This part carries a gear motor behind a machine's housing and closes its outer side. Measure X from the housing's centreline, Y back from its rear face, to which the part is fixed, and Z from the floor.

- Gearbox: four M10 threads in its top, 127 mm apart in X and 73 in Y, centred at X 164, Y 146. A loose shim on it has its top at Z 370. The gearbox must shift 10 mm each way in X to tighten a chain, which pulls along X with 7 kN. A shelf below shares this load.
- Shelf: Z 190 to 195, from X 70 to 264, fixed to this part.
- Chain: must be reachable from the side at Y 57, Z 303, through at least 40 x 50 mm. The lid there has four M4 screws on 54 x 64 mm.
- Rating plate: four 3.6 mm holes on 69 x 50 mm, on the outer side.
- A wheel of 300 mm diameter turns about Y 47, Z 150, with its inner face at X 280. It comes off its axle outward.

Dry use, 1,000 a year.

The gearbox needs a plate above it and a wall beside it, so one L-shaped piece with a single bend serves. I make it from 5 mm S235 plate, laser-cut, bent to a 5 mm inside radius and welded to the housing and shelf.

The top spans X 70 to 269, with its underside at Z 370 on the shim. It has four slots, 30 x 11 mm and lying along X; a 10 mm bolt can move 20 mm in each, which gives the 10 mm each way. The chain pulls in the plane of the plate, where it is stiff. The slots end 16.5 mm before the bend, so the bolts' flanges lie on flat metal.

The wall drops to Z 190, level with the shelf's underside, and its outer face leaves 11 mm to the wheel. Its opening is 42 x 52 mm with 4 mm corners. Four holes round it are tapped M4, and four 3.6 mm holes take the rating plate. The wheel reaches up to Z 300 and covers the lid's two lower screws, at Z 271, so to reach the chain one must first prop the machine and take that wheel off. The piece is 200 mm long, which leaves 12 mm behind the rear slots.

CAD program (CadQuery, mm):

```python
"""Gearbox mount. Y runs back from the housing, Z = 0 is the top."""

import cadquery as cq

HALF = 269
DEPTH = 120
TAPPED = 4
LEG_H = 75
LEG_TOP = 265
LEG_BOTTOM = LEG_TOP - LEG_H
MOUNT_T, MOUNT_X, MOUNT_TOP, MOUNT_L = 5, 70, 375, 200
SLOT_X, SLOT_L, SLOT_W = 164, 30, 11
GEAR_Y = 266
GEAR_BOLTS = (127, 73)
ACCESS_Y, ACCESS_Z, ACCESS_W, ACCESS_H = 177, 303, 46, 56

RATING_HOLES, RATING_D = [(MOUNT_L - 46 + s * 34.5, -46 + t * 25) for s in (1, -1) for t in (1, -1)], 3.6  # for the rating plate
ACCESS_SCREWS = [(s * (ACCESS_W / 2 + 4), t * (ACCESS_H / 2 + 4)) for s in (1, -1) for t in (1, -1)]

gear_slots = (
    cq.Workplane("XY", origin=(SLOT_X, GEAR_Y - DEPTH, 0))
    .rarray(*GEAR_BOLTS, 2, 2)
    .slot2D(SLOT_L, SLOT_W)
    .extrude(-MOUNT_T)
)

access_plane = cq.Workplane("YZ", origin=(HALF, ACCESS_Y - DEPTH, ACCESS_Z - MOUNT_TOP))
access = access_plane.rect(ACCESS_W - 4, ACCESS_H - 4).extrude(-MOUNT_T).edges("|X").fillet(4)
access_screws = access_plane.pushPoints(ACCESS_SCREWS).circle(TAPPED / 2).extrude(-MOUNT_T)
rating_holes = (
    cq.Workplane("YZ", origin=(HALF, 0, 0))
    .pushPoints(RATING_HOLES)
    .circle(RATING_D / 2)
    .extrude(-MOUNT_T)
)

mount = (
    cq.Workplane("XZ")
    .polyline([
        (MOUNT_X, 0),
        (HALF, 0),
        (HALF, LEG_BOTTOM - MOUNT_TOP),
        (HALF - MOUNT_T, LEG_BOTTOM - MOUNT_TOP),
        (HALF - MOUNT_T, -MOUNT_T),
        (MOUNT_X, -MOUNT_T),
    ])
    .close()
    .extrude(-MOUNT_L)
    .edges("|Y")
    .edges(cq.selectors.NearestToPointSelector((HALF, MOUNT_L / 2, 0)))
    .fillet(2 * MOUNT_T)
    .edges("|Y")
    .edges(cq.selectors.NearestToPointSelector((HALF - MOUNT_T, MOUNT_L / 2, -MOUNT_T)))
    .fillet(MOUNT_T)
    .cut(gear_slots)
    .cut(access)
    .cut(access_screws)
    .cut(rating_holes)
)

result = mount
```
